A drone carries its cargo in a box with leaning walls. This part closes the box at the top. Datum is the middle of its upper face; x runs across, y to the rear.
- The walls' outer faces meet the roof's plane at x = ±138.4 and y = ±179.0 mm. They are 0.8 mm thick and lean out downward by 19.5 degrees at the sides and 15 at the ends.
- Bent strips, bonded on later, cover each edge by about 22 mm.
- Four posts, 10 mm across, stand on it at x = ±78, y = ±62 mm. M4 screws come up into them through metal rails that lie right under the roof and carry the load.
- A bundle of leads about 6 mm thick passes at x = 42, y = -137 mm.
- Sun and rain, -10 to 50 C; 60 a year.

The rails carry the cargo, so this sheet only closes the box and is squeezed between post and rail. It can be as thin as the walls: 0.8 mm. ASA stands sunlight and bonds well to strips of its own kind. It is cut flat from sheet, with no mould.

The plate measures 273.5 x 354.7 mm. Each edge stops 1.6 mm short of the line where the faces meet. Without that, the square-cut sheets of roof and wall would run into each other, and every edge would need a bevel. The strips span the gap with plenty of bonding width.

Four 4.5 mm holes let the M4 screws find their posts in spite of small errors in the bonded box. An 8 mm hole passes the leads with a little room to spare.

The model, in build123d:

```python
"""Roof. The origin is the middle of its underside; the brief's datum, on the upper face, lies at z = 0.8."""

from math import radians, tan
from build123d import *

M4_CLEAR = 4.5
HANGER_AT = (78, 62)
BOX_X, BOX_Y, WALL_Z, ROOF_Z, SIDE_LEAN, END_LEAN, SKIN = 297, 299, 32, 480, 19.5, 15, 0.8
BOX_H = ROOF_Z - WALL_Z
ROOF_X, ROOF_Y = BOX_X - BOX_H * tan(radians(SIDE_LEAN)), BOX_Y - BOX_H * tan(radians(END_LEAN))
SEAM = 1.6
ROOF_WAY = (42, -137)
ROOF_WAY_D = 8
LOW = (Align.CENTER, Align.CENTER, Align.MIN)
SIGNS = [(1, 1), (-1, 1), (-1, -1), (1, -1)]


def four(point):
    return [(sx * point[0], sy * point[1]) for sx, sy in SIGNS]


with BuildPart() as roof:
    Box(2 * (ROOF_X - SEAM), 2 * (ROOF_Y - SEAM), SKIN, align=LOW)
    with Locations(*four(HANGER_AT)):
        Hole(M4_CLEAR / 2)
    with Locations(ROOF_WAY):
        Hole(ROOF_WAY_D / 2)

result = roof.part
```
